This piece closes the hollow carrying handle of a pool robot, so that the two make one stiff box. One per robot, 20,000 a year.

The handle is an ASA bow, 248 wide over its feet and 108 high along its slope; it leans back by 35°. Take its front face at the foot as y = 0 and the pad under the feet as z = 0. The open side lies at y 22, with walls 3 mm thick round the channel. Behind that, the pad leaves room to y 28.

In each foot an M4 nut, 8.1 mm over its corners, sits in a slot open to the rear. Its centre is at x ±116.75, y 14, from z 3 to 8. Nothing else keeps it from sliding back out before the screw is in.

A hand lifts with 190 N on the closed handle. Sun and chlorinated water.

It has to become one with an ASA handle, so it is ASA too, moulded and welded ultrasonically along the seam. Screws would leave gaps between them, and the box would lose its stiffness. Between two flat faces the weld would be weak and uneven, so a ridge that melts runs all round, along the middle of this part's 3 mm seam face. It is 0.4 mm high and 0.8 to 1 mm wide, with about 90° between its flanks. Until it melts, it holds the part 0.5 mm back, with 1 mm of the tongue in the channel.

The part follows the bow's outline and is 5 mm deep, so the handle ends at y 27. It is hollowed to a back wall of 3 mm along y, which makes it 2.5 mm thick, square to its leaning face. A tongue, 1.5 mm deep and 0.1 mm clear of the channel's walls, locates it before the weld. The rear edges are rounded by 2 mm for the fingers.

At each foot a finger, 1.8 mm thick, reaches forward into the slot and ends about 0.4 mm behind the nut. It shuts the nut in without pressing on it. The feet of this part stop 0.1 mm above the pad, so the screws clamp the handle itself and don't load the seam.

CAD program (FreeCAD, mm):

```python
"""Handle back. Welded onto the handle, to close it; a tongue locates it, and two fingers shut the nuts in.
Drawn where it sits on the robot: the brief's y = 0 and z = 0 are Y 66.5 and Z 274 here."""

from math import cos, radians, sin, tan
import FreeCAD as App
import Part
from FreeCAD import Vector

DRAFT = 0.6
WALL = 3
HANDLE_Y, HANDLE_Z, HANDLE_LEAN, HANDLE_DEPTH, HANDLE_SEAM = 66.5, 274, 35, 27, 22
HANDLE_OUT, HANDLE_IN, HANDLE_L, GRIP_W = 124, 109.5, 108, 21
HANDLE_SCREW = ((HANDLE_OUT + HANDLE_IN) / 2, HANDLE_Y + 14)
SIDES = (-1, 1)


def outline(plane, *corners):
    """A closed outline through corners (u, v) or (u, v, radius)."""
    points, runs = [plane.multVec(Vector(c[0], c[1], 0)) for c in corners], []
    for k, p in enumerate(points):
        radius = corners[k][2] if len(corners[k]) > 2 else 0
        if not radius:
            runs.append([p])
            continue
        a, b = (points[k - 1] - p).normalize(), (points[(k + 1) % len(points)] - p).normalize()
        half = a.getAngle(b) / 2
        middle = (a + b).normalize()
        runs.append([p + a * (radius / tan(half)), p + middle * (radius / sin(half) - radius), p + b * (radius / tan(half))])
    edges = []
    for run, after in zip(runs, runs[1:] + runs[:1]):
        if len(run) > 1:
            edges.append(Part.Arc(*run).toShape())
        if (run[-1] - after[0]).Length > 1e-6:
            edges.append(Part.LineSegment(run[-1], after[0]).toShape())
    return Part.Wire(edges)


def mirrored(plane, *half):
    """An outline from its right half."""
    return outline(plane, *half, *[(-c[0], *c[1:]) for c in reversed(half)])


def patch(plane, u0, u1, v0, v1):
    return outline(plane, (u0, v0), (u1, v0), (u1, v1), (u0, v1))


def handle_plane(depth):
    """A plane that leans back, depth behind the handle's face."""
    return App.Placement(Vector(0, HANDLE_Y + depth, HANDLE_Z), App.Rotation(Vector(1, 0, 0), 90 - HANDLE_LEAN))


def handle_outline(depth, inset=0, floor=0):
    lean = radians(HANDLE_LEAN)
    rise = inset / cos(lean)
    foot, top, grip = floor / cos(lean), HANDLE_L - rise, HANDLE_L - GRIP_W + rise
    right = [(HANDLE_IN - 7 + inset, grip, 10 + inset), (HANDLE_IN + inset, 30, 150 + inset), (HANDLE_IN + inset, foot), (HANDLE_OUT - inset, foot),
             (HANDLE_OUT - 2 - inset, 76 - rise / 3, 40 - inset), (98 - inset / 2, top, 14 - inset)]
    return mirrored(handle_plane(depth), *right)


def loft(*outlines):
    return Part.makeLoft(list(outlines), True)


def round_rear(bow, radius):
    """Rounds the bow's rear face, but not at its feet."""
    face = max([f for f in bow.Faces if isinstance(f.Surface, Part.Plane)], key=lambda f: f.CenterOfMass.y)
    return bow.makeFillet(radius, [e for e in face.Edges if e.CenterOfMass.z > HANDLE_Z + 1])


back = loft(handle_outline(HANDLE_SEAM, 0, 0.1), handle_outline(HANDLE_DEPTH, 0.3, 0.15))
back = round_rear(back, 2)
back = back.fuse(loft(handle_outline(HANDLE_SEAM, WALL + 0.1, WALL + 0.1), handle_outline(HANDLE_SEAM - 1.5, WALL + 0.3, WALL + 0.3)))
back = back.cut(loft(handle_outline(HANDLE_SEAM - 1.5, 4.2, 4.2), handle_outline(HANDLE_DEPTH - WALL, 4.5, 4.5)))

# the ridge that melts in the weld; drawn as moulded, it stands 0.4 into the handle's seam face
ridge = loft(handle_outline(HANDLE_SEAM, 1.1, 1.1), handle_outline(HANDLE_SEAM - 0.48, 1.48, 1.48))
ridge = ridge.cut(loft(handle_outline(HANDLE_SEAM, 1.9, 1.9), handle_outline(HANDLE_SEAM - 0.48, 1.52, 1.52)))
back = back.fuse(ridge)

finger_l = 10.8
slope = finger_l * tan(radians(DRAFT))
for side in SIDES:
    upright = App.Rotation(Vector(1, 0, 0), 90)
    root = App.Placement(Vector(side * HANDLE_SCREW[0], HANDLE_SCREW[1] + 15.2, HANDLE_Z), upright)
    tip = App.Placement(root.Base - Vector(0, finger_l, 0), upright)
    back = back.fuse(loft(patch(root, -0.9, 0.9, WALL + 0.5, WALL + 4),
                          patch(tip, -0.9 + slope, 0.9 - slope, WALL + 0.5 + slope, WALL + 4 - slope)))

result = back
Part.show(result)
```
